- Task: shut the underside of a servo housing that holds a motor, a board and a lead boot.
- The housing's lower seam is the datum; depths run away from the housing, x from its middle toward the lead.
- Housing: 40 × 20 mm, R1 corners. Its opening is 17.65 mm wide with round ends about x −10 and x 10.
- Motor can, 17 mm across at x −10, stands 0.25 mm past the seam; its tags and wires reach 1.05 mm.
- Lead boot at the x 20 end: 8.4 mm wide, to be held flush at the seam.
- Four M2 pan-head screws on 35 × 15 mm, heads 3.5 across and 1.3 high, must not stand out.
- Room: 5 mm of depth.
- Load: the screws' clamping and the boot's push only.
- Indoors, dusty. 20,000 a year.

The cover carries little, but it has to find its own place and clear the motor. It is die-cast to size in A380, and the seam face stays as cast.

The plate is 2.5 mm thick. A rim 0.8 mm high and 17.4 mm wide enters the opening with 0.13 mm of play a side, enough for paint. It stops short of the motor and the boot. A recess of 0.5 mm clears the motor can, and a deeper hollow leaves a 1.2 mm floor under tags and wires.

Only the screw holes are drilled. Their 3.6 mm counterbores, 1.4 mm deep, come within about 0.5 mm of the outer edge, too thin to cast. Draft on the edge is held to 2° and its chamfer to 0.15 mm to keep that wall. Under each head 1.1 mm of metal remains.

CAD program (FreeCAD, mm):

```python
"""Bottom cover."""

import math
import FreeCAD as App
import Part
from FreeCAD import Vector

CASE_L = 40
CASE_W = 20  # standard servo width
CORNER_R = 1
COVER_H = 2.5
LEAD_IN = 0.3  # chamfer on seats and spigots
OUTPUT_X = 10
COVER_DRAFT = 2  # on the cover's edge
COVER_EDGE = 0.15  # chamfer round the outer face, kept small to leave a wall beside the sunk screws
HOLLOW_DRAFT = 8
CAST_R = 0.8
# module, teeth
MOTOR_PINION, WHEEL_1 = (0.3, 10), (0.3, 50)
PINION_3, OUTPUT_WHEEL = (0.4, 12), (0.4, 43)


def centres(a, b):
    return a[0] * (a[1] + b[1]) / 2


CENTRE_AXLE_X = OUTPUT_X - centres(PINION_3, OUTPUT_WHEEL)
MOTOR_X = CENTRE_AXLE_X - centres(MOTOR_PINION, WHEEL_1)
SCREW_PITCH = (35, 15)
CASE_SCREW_HOLE = 2.2
CASE_SCREW_SINK, CASE_SCREW_SINK_H = 3.6, 1.4
MOTOR_SEAT_D = 17.2
COVER_FLOOR = 1.2
HOLLOW_W = 14.4
MOTOR_RECESS = 0.5
RIM_W, RIM_H = 17.4, 0.8  # 0.13 of play a side in the bay's mouth, with room for the paint
RIM_X = -4.5  # the rim ends short of the motor
BOOT_ROOM = (10, 4)  # the flange's pocket in the case, wide and long


def taper(height, angle):
    return height * math.tan(math.radians(angle))


def edges_at(shape, z):
    return [e for e in shape.Edges if abs(e.CenterOfMass.z - z) < 1e-4]


def round_outline(corners, radius, z):
    """Arcs about the corners' centres, each (x, y, start angle, end angle), joined by lines."""
    arcs = [Part.makeCircle(radius, Vector(x, y, z), Vector(0, 0, 1), start, end) for x, y, start, end in corners]
    edges = []
    for arc, following in zip(arcs, arcs[1:] + arcs[:1]):
        edges.append(arc)
        edges.append(Part.makeLine(arc.valueAt(arc.LastParameter), following.valueAt(following.FirstParameter)))
    return Part.Wire(edges)


def plate_outline(inset, z):
    x, y = CASE_L / 2 - CORNER_R, CASE_W / 2 - CORNER_R
    corners = [(x, y, 0, 90), (-x, y, 90, 180), (-x, -y, 180, 270), (x, -y, 270, 360)]
    return round_outline(corners, CORNER_R - inset, z)


def bay_outline(width, z):
    """The room for motor and board: round about the motor and about the output."""
    return round_outline([(OUTPUT_X, 0, -90, 90), (MOTOR_X, 0, 90, 270)], width / 2, z)


def rectangle(x1, x2, width, grow, z):
    x1, x2, y = x1 - grow, x2 + grow, width / 2 + grow
    return Part.makePolygon([Vector(x1, -y, z), Vector(x2, -y, z), Vector(x2, y, z), Vector(x1, y, z), Vector(x1, -y, z)])


def cover_plate():
    """Its outer face lies on z = 0."""
    plate = Part.makeLoft([plate_outline(taper(COVER_H, COVER_DRAFT), 0), plate_outline(0, COVER_H)], True, True)
    return plate.makeChamfer(COVER_EDGE, edges_at(plate, 0))


def cover_casting():
    rim_top = COVER_H + RIM_H
    # rim that enters the middle case and ends short of boot and motor
    inset = taper(RIM_H, HOLLOW_DRAFT)
    rim = Part.makeLoft([bay_outline(RIM_W, COVER_H), bay_outline(RIM_W - 2 * inset, rim_top)], True, True)
    for x1, x2, width in ((-CASE_L / 2, RIM_X, CASE_W), (OUTPUT_X, CASE_L / 2, BOOT_ROOM[0])):
        room = [rectangle(x1, x2, width, 0, COVER_H), rectangle(x1, x2, width, inset, rim_top)]
        rim = rim.cut(Part.makeLoft(room, True, True))
    rim = rim.makeChamfer(LEAD_IN, edges_at(rim, rim_top))
    cover = cover_plate().fuse(rim).removeSplitter()
    # hollow, and the recess for the motor's end
    grow = taper(rim_top - COVER_FLOOR, HOLLOW_DRAFT)
    hollow = Part.makeLoft([bay_outline(HOLLOW_W, COVER_FLOOR), bay_outline(HOLLOW_W + 2 * grow, rim_top)], True, True)
    hollow = hollow.makeFillet(CAST_R, edges_at(hollow, COVER_FLOOR))
    recess_z = COVER_H - MOTOR_RECESS
    recess_h = rim_top - recess_z
    recess = Part.makeCone(
        MOTOR_SEAT_D / 2, MOTOR_SEAT_D / 2 + taper(recess_h, HOLLOW_DRAFT), recess_h, Vector(MOTOR_X, 0, recess_z)
    )
    return cover.cut(hollow).cut(recess)


cover = cover_casting()
# sunk screw holes
for x in (-SCREW_PITCH[0] / 2, SCREW_PITCH[0] / 2):
    for y in (-SCREW_PITCH[1] / 2, SCREW_PITCH[1] / 2):
        cover = cover.cut(Part.makeCylinder(CASE_SCREW_HOLE / 2, COVER_H + 2, Vector(x, y, -1)))
        cover = cover.cut(Part.makeCylinder(CASE_SCREW_SINK / 2, CASE_SCREW_SINK_H + 1, Vector(x, y, -1)))

result = cover.removeSplitter()
Part.show(result)
```
